On the router's tool carriage, two of the guide wheels have plain axles. Each axle is an M5 screw, tightened to 3 N m. This part keeps the wheel at the right distance from the carriage plate. Two per machine, 200 a year.

Measured from the back of the rail, the wheel's middle plane is at 30 mm and the plate's inner face at 46 mm. At 35.5 mm lies the outer face of a steel shim, 8 mm in diameter, which rests on the bearing's inner ring. The part fills the space from there to the plate, whose hole is 5.1 mm.

A side cut pushes the wheel across its axle with up to 222 N. The joint at the plate must stay closed under that, or the carriage will rock. The plate is aluminium and shouldn't be dented.

Length follows from the neighbours: 46 - 35.5 = 10.5 mm. The diameter is what needs thought, because the wheel pulls on the axle 16 mm from the plate: 222 x 16 = 3.6 N m.

At 3 N m the screw clamps with about 3 / (0.2 x 0.005) = 3000 N. I turn the sleeve from 3/8 inch (9.525 mm) bar in 6061-T6 with a 5.2 mm bore. Chamfers of 0.7 mm leave an end face of 8.1 mm, with 31 mm² of contact. Such a ring stays closed up to 3000 x 1.43 mm = 4.3 N m, so the side cut doesn't open it. 

The clamping pressure is 3000 / 31 = 97 MPa on average, and about double at one edge under the side load. The aluminium plate takes that without a dent. At the other end the face just covers the 8 mm shim. Both ends are alike, so it can't be fitted wrongly.

CAD program (build123d, mm):

```python
"""Long spacer. Z = 0 is its end on the shim, 35.5 mm from the back of the rail; +Z points to the plate."""

from build123d import *

PITCH = 20
CHANNEL_D = 2 * PITCH
SPACER_D, SPACER_BORE, SPACER_CHAMFER = 9.525, 5.2, 0.7
SPACER_L = 6
PLATE_Y = 41.5
SPANNER_GAP = 6
Z_PLATE_Y = CHANNEL_D + SPANNER_GAP
LONG_SPACER_L = SPACER_L + Z_PLATE_Y - PLATE_Y
ABOVE = (Align.CENTER, Align.CENTER, Align.MIN)
d = SPACER_D
bore = SPACER_BORE
length = LONG_SPACER_L
edge = SPACER_CHAMFER

with BuildPart() as part:
    Cylinder(d / 2, length, align=ABOVE)
    if edge:
        chamfer(part.edges().filter_by(GeomType.CIRCLE), edge)
    Hole(bore / 2)

result = part.part
```
